A soft thumb actuator has one air chamber above and one below a middle layer. Whichever chamber fills tries to lengthen, and the middle layer must refuse; that is what bends the thumb. Design the middle layer.

Datum: the rear anchor, x toward the fingertip. The two end anchors stand 88 mm apart and are sewn to your part. The chambers' cloths are sewn to it along two straight rows at y = ±7, over the full length. The actuator is 17 mm wide outside, and the cloth, 0.5 mm thick, passes down on both sides.

The upper chamber pulls with up to 50 N along x, the lower one with 25 N. The part bends through up to 65° and back in every stroke, thousands of times, next to thin rubber and film. 400 a year.

What counts here is no stretch lengthwise and almost no stiffness in bending. Woven polyester tape has both. At 16 x 0.5 mm, 50 N gives 50 / 8 = 6.25 MPa, which is little for polyester, so the tape hardly lengthens and the bend goes into the thumb.

A spring-steel strip would stretch even less, but it could not be sewn, and its edges would lie beside rubber and film.

The width leaves 1 mm outside each row of stitches and still fits between the side walls of cloth. With so small a margin a fraying edge would let the seam pull out, so the tape is cut by laser, which melts and seals the edges. The length is 88 mm, from anchor to anchor, with square ends and no holes.

The model, in OpenSCAD:

```openscad
// Thumb band. Woven polyester tape between the two chambers: the one layer that keeps its length.

$fn = 96;

tube = 85;
band_t = 0.5;
band_w = 16;
flange_l = 1.5;

// From the root's anchor to the tip's.
active_length = tube + 2 * flange_l;

module band() {
    translate([0, -band_w / 2, 0])
        cube([active_length, band_w, band_t]);
}

band();
```
